Design the carrier cloth of a robot's mop pad; the wiping pile is sewn beneath it. Datum: the robot's centre, y to the rear, in mm.

It hangs under a flat tank on hook tape: two arcs 26 wide, between radii 131 and 157, from 10° to 61° off the rear centreline, and a strip 172 × 26 across the front, y 13 to 39. The tank's rear edge is an arc of radius 174. In front it has a tongue, 184 wide, that begins at y 10.5.

The drive wheels turn beside the tongue, x ±107 to ±126, back to y 44. The cloth must never touch them, even when it shifts a little. Between tank and pile there is 1 mm for it, from 2 to 3 above the floor. The pile reaches x ±91 and, in front and at the rear, to 3 mm from the cloth's edge; with its loops it fills the 2 mm down to the floor.

It is wet in use, is pulled off by hand and goes through the washing machine. Wipe as wide as you can. Yearly: 200,000.

The cloth must let water through to the pile and survive washing, so it is microfibre, 1 mm thick, cut flat on a steel-rule die. The outline costs nothing extra, so it can follow the tank closely.

Behind the wheels it spreads to about 306 mm of the robot's 349. But the pile as drawn is only 182 mm wide, so the wings hang 2 mm above the floor and wipe nothing. Before the pad is made, the pile must be widened to follow the cloth's outline 3 mm inside its edge, which gives about 300 mm. In front a tongue runs forward between the wheels to y 9.5, 194 mm wide at the wheels' rear and 190 mm at its front edge. It is 3 to 5 mm wider than the tank's tongue on each side, which leaves an edge for the hem, and still stays 10 mm from the tyres. The wings begin at y 53 to 60, some 10 mm behind the wheels.

All three tapes lie within the outline: the strip holds the tongue's front edge, where the floor would peel it back, and the arcs hold the wings. Corners are rounded, so that the hem can be sewn round them without a stop.

The model, in build123d:

```python
"""Pad backing. Heights count from the floor, z = 0."""

import functools
import math
from build123d import *

PAD_Z = 2
PAD_TOP = 3
PAD_EDGE = ((95, 9.5, 6), (98, 58, 12), (117, 60, 14), (130, 52.5, 6), (143, 59, 10), (155, 80, 14), (146, 99, 30), (125, 125, 120), (91, 151, 120), (55, 167, 120), (22, 173, 9), (7, 155, 9))  # x, y, radius


def outline(*corners):
    """A polygon; a corner's third number is its radius."""
    with BuildSketch(mode=Mode.PRIVATE) as sketch:
        Polygon(*[corner[:2] for corner in corners], align=None)
        for x, y, radius in (corner for corner in corners if len(corner) > 2 and corner[2]):
            fillet(sketch.vertices().sort_by_distance((x, y, 0))[0], radius)
    return sketch.sketch


def mirrored(corners):
    """The corners of the left half, then those of the right."""
    return [*corners, *((-corner[0], *corner[1:]) for corner in reversed(corners))]


def prism(sketches, start, end, draft=0, axis="z", mode=Mode.PRIVATE):
    """Extrudes from start to end on an axis, narrowing by the draft. Sketches are in (x, y), (y, z) or (x, z)."""
    plane, sign = {"x": (Plane.YZ, 1), "y": (Plane.XZ, -1), "z": (Plane.XY, 1)}[axis]
    way = plane.z_dir * math.copysign(1, sign * (end - start))
    faces = [plane.offset(sign * start).location * face for sketch in (sketches if isinstance(sketches, list) else [sketches]) for face in sketch.faces()]
    faces = [face if face.normal_at().dot(way) > 0 else -face for face in faces]
    return extrude([Face(face.outer_wire(), face.inner_wires()) if draft else face for face in faces], abs(end - start), way, taper=draft, mode=mode)


pad = functools.partial(prism, mode=Mode.ADD)


@functools.cache
def pad_plan(inset=0):
    with BuildSketch(mode=Mode.PRIVATE) as plan:
        add(outline(*mirrored(PAD_EDGE)))
        if inset:
            offset(amount=-inset)
    return plan.sketch


with BuildPart() as backing:
    pad(pad_plan(), PAD_Z, PAD_TOP)

result = backing.part
```
